Thirteen leads cross a robot's turret as a flat loom about 50 mm wide and up to 8 mm thick. In two places they have to be held up under a frame tube that they cross at right angles to its length. One tube is 15 mm high, the other 20 mm; both are 15 mm wide with a flat underside, and can be drilled for M3 anywhere. Taking that underside as zero, the nearest plate lies 20 mm below. The load is only the weight of the leads and some shaking, but the insulation must not chafe, and the leads must stay free to shift lengthwise. The shop needs two clips a year.

A loom that must slide wants a channel, not a clamp. The clip is a U that hangs from the tube, 52 mm wide and 14 mm deep inside, so the loom lies flat with room to move. With its 3 mm floor it reaches 17 mm down, 3 mm clear of the plate.

Ears 3 mm thick carry two M3 bolts, 34 mm either side of the middle. That is 5 mm outside the channel's walls, enough for a nut. The clip is 10 mm long, narrower than the tube. All corners of the profile are rounded by 1.2 mm. Those corners run along the leads, though: the leads cross and slide over the edges at the channel's two ends, which would chafe the insulation if they were left square. So both ends are rounded by 1 mm as well, all the way round the profile; its corners are slightly rounder than that to let this rounding follow them.

For two pieces I print it in PETG. It lies on its side, so each layer holds the whole U and the hanging load never pulls layers apart.

The part in build123d (millimetres):

```python
"""Loom clip."""

from functools import cache
from build123d import *

def both(*sizes):
    return [side * size for size in sizes for side in (-1, 1)]


M3 = 3.4
LOOM_CLIP_BOLTS = both(34)
LOOM_CLIP_DEEP = 14
LOOM_CLIP_WALL = 3
DOWN = (0, 0, -1)


def facing(point, way, across=None):
    return Location(Plane(point, x_dir=across, z_dir=way))


def boss(d, length, way, *points, mode=Mode.ADD):
    with Locations(*[facing(point, way) for point in points]):
        Cylinder(d / 2, length, align=(Align.CENTER, Align.CENTER, Align.MIN), mode=mode)


def drill(d, depth, way, *points):
    boss(d, depth, way, *points, mode=Mode.SUBTRACT)


def outline(*points, radius=0):
    """A polygon with rounded corners."""
    with BuildSketch() as shape:
        with BuildLine():
            Polyline(*points, close=True)
        make_face()
        if radius:
            fillet(shape.vertices(), radius)
    face = shape.sketch.face()
    return face if face.normal_at().Z > 0 else -face


@cache
def make_loom_clip():  # hangs under a tube, whose underside is z = 0
    wall, half = LOOM_CLIP_WALL, LOOM_CLIP_BOLTS[1] - 8
    side = [(half, -LOOM_CLIP_DEEP), (half, 0), (half + 13, 0), (half + 13, -wall), (half + wall, -wall), (half + wall, -LOOM_CLIP_DEEP - wall)]
    with BuildPart() as clip:
        extrude(Plane.XZ * outline(*side, *[(-x, z) for x, z in side[::-1]], radius=1.2), 5, both=True)
        ends = clip.edges().group_by(Axis.Y)
        fillet(ends[0] + ends[-1], 1)  # the leads slide over these edges; the radius stays below that of the profile's corners
        drill(M3, wall, DOWN, *[(x, 0) for x in LOOM_CLIP_BOLTS])
    return clip.part


result = make_loom_clip()
```
